Close the open end of a thin sensor sleeve that stands in a gas pipe. Each flowmeter has two such sleeves, which makes 6,000 closures a year.

Datum is the sleeve's end face. The sleeve is 316L, 3 mm outside and 2.2 mm inside, so its wall is 0.4 mm. The closure is laser welded round the outside edge. A copper carrier is then pushed down the bore and rests on your part, 0.6 mm inside the end face.

Outside is clean gas at -40 to +180 °C, with a proof test at 30 bar. The joint must be helium tight. Nothing may stand out beyond the sleeve's diameter, and at most 1 mm beyond its end.

Welding calls for the sleeve's own steel, so the stopper is 316L. It is turned from ground 3 mm rod and parted off; the rod's surface already matches the sleeve, and the rim needs no cut.

The rim is a disc 0.4 mm thick, the same as the sleeve's wall, so both sides of the weld take up heat alike. Proof pressure pushes it against the sleeve with only 3 MPa x 7.1 mm² = 21 N.

A spigot 2.14 mm across enters the bore with 0.03 mm a side and centres the disc for the laser. It is 0.6 mm long, where the copper carrier comes to rest. A bevel on its edge helps it in.

The model, in build123d:

```python
"""Stopper."""

from build123d import *

SLEEVE_R = 1.5
SLEEVE_WALL = 0.4
POCKET_R = SLEEVE_R - SLEEVE_WALL
SPACER_R = POCKET_R - 0.03
STOPPER_L = 0.6


def section(*corners, plane=Plane.XZ):
    """A closed outline through corners (u, v) or (u, v, radius)."""
    with BuildSketch(plane) as sketch:
        with BuildLine():
            Polyline([corner[:2] for corner in corners], close=True)
        make_face()
        for u, v, radius in (corner for corner in corners if len(corner) == 3):
            fillet(sketch.vertices().sort_by_distance((u, v))[0], radius)
    return sketch.sketch


STOPPER = [(SPACER_R - 0.15, STOPPER_L), (SPACER_R, STOPPER_L - 0.25), (SPACER_R, 0), (SLEEVE_R, 0)]

with BuildPart() as stopper:
    revolve(section((0, STOPPER_L), *STOPPER, (SLEEVE_R, -SLEEVE_WALL), (0, -SLEEVE_WALL)))

result = stopper.part
```
